Two of these hold a control box down on the roof of a gas cabinet, and take the crane's eye bolts at the top of the box, above the centre of mass. Taking the top of the box's floor as zero, the part clamps a stack of 2, 3 and 8 mm steel sheets with 14 mm holes, under which sits a welded M12 nut 10 mm high; the box's top face is at +298 mm, with a 26 mm hole through which the part is lowered, the box's side wall is 22 mm from its axis, and the eye bolt has an M12 shank 20.5 mm long. The crane lifts 260 kg, counted twice for shocks and shared by two, so each part is pulled with 2.6 kN; it stays in place indoors for good, is tightened through the box's open front, and 400 are needed a year.

Lifting at the box's top means carrying 2.6 kN down through the box without loading its thin sheet. A plain round post does that, turned from mild steel bar and zinc plated. It does so only while the slings pull straight up: at 45° each would also push its post sideways with 2.6 kN, against the edge of the hole in the box's thin top. The cabinet is therefore lifted from a beam, with its two slings upright and 632 mm apart.

The body is 25 mm in diameter. It passes the 26 mm hole in the top, and its shoulder overlaps the 14 mm hole below by 5.5 mm all round, which clamps the box to the roof. It is 298 mm long and so ends flush with the top face.

Below the shoulder an M12 stud reaches down 25 mm: 13 through the sheets, 10 through the nut and 2 beyond. The undercut where the thread ends is the weakest section, 9.4 mm across, and sees 2,600 N / 69 mm² = 38 MPa.

At the top, 24 mm of M12 thread takes the whole 20.5 mm shank, so the eye bolt can seat on its collar. An 8 mm cross hole at half height takes a tommy bar, because a round post offers a spanner no grip.

The part in build123d (millimetres):

```python
"""Lifting post."""

import math
from build123d import *

SHEET = 2
PITCH = {3: 0.5, 4: 0.7, 5: 0.8, 6: 1, 8: 1.25, 12: 1.75}
LIFT_D = 25
LIFT_STUD = 25
LIFT_SOCKET = 24
LIFT_TOMMY = (8, 150)
BOX_H = 300
MIDDLE = ((0, 0),)


def boss(d, z0, z1, at=MIDDLE, on=Plane.XY, mode=Mode.ADD):
    with BuildSketch(on.offset(z0)) as outline:
        with Locations(*at):
            Circle(d / 2)
    extrude(outline.sketch, amount=z1 - z0, dir=on.z_dir, mode=mode)


def drill(d, z0, z1, at=MIDDLE, on=Plane.XY):
    boss(d, z0, z1, at, on, Mode.SUBTRACT)


def tap(d, face, depth, at=MIDDLE, on=Plane.XY):
    """A blind thread; its core hole runs three pitches further. A negative depth goes down."""
    drill(d, face, face + depth, at, on)
    drill(d - PITCH[d], face, face + depth + math.copysign(3 * PITCH[d], depth), at, on)


def revolved(points, mode=Mode.ADD, at=(0, 0)):
    """A closed outline of (radius, z) turned about an upright axis."""
    with BuildSketch(Plane((*at, 0), x_dir=(1, 0, 0), z_dir=(0, -1, 0))) as outline:
        Polygon(*points, align=None)
    revolve(outline.sketch, Axis((*at, 0), (0, 0, 1)), mode=mode)


def turned(z, *steps, mode=Mode.ADD):
    """Steps of (diameter, up to z), from z upward."""
    points = [(0, z)]
    for d, top in steps:
        points += [(d / 2, z), (d / 2, top)]
        z = top
    revolved([*points, (0, z)], mode)


def bevel(part, size, *circles):
    """Chamfers round edges, each given as (diameter, z)."""
    rims = part.edges().filter_by(GeomType.CIRCLE)
    chamfer([e for e in rims if any(math.dist((2 * e.radius, e.arc_center.Z), circle) < 0.001 for circle in circles)], size)


def relief(d, shoulder, pitch=None):
    """The step (diameter, up to z) of the undercut that starts at the given height, where the male thread ends."""
    pitch = pitch or PITCH[d]
    return d - 1.5 * pitch, shoulder + max(2 * pitch, 1.5)


neck, top, (d, high) = -2 * PITCH[12], BOX_H - SHEET, LIFT_TOMMY
with BuildPart() as post:
    turned(-LIFT_STUD, (12, neck), relief(12, neck), (LIFT_D, top))
    bevel(post, 1, (12, -LIFT_STUD))
    tap(12, top, -LIFT_SOCKET)  # for an eye bolt DIN 580
    drill(d, -LIFT_D, LIFT_D, [(0, high)], Plane.XZ)  # for a tommy bar

result = post.part
```
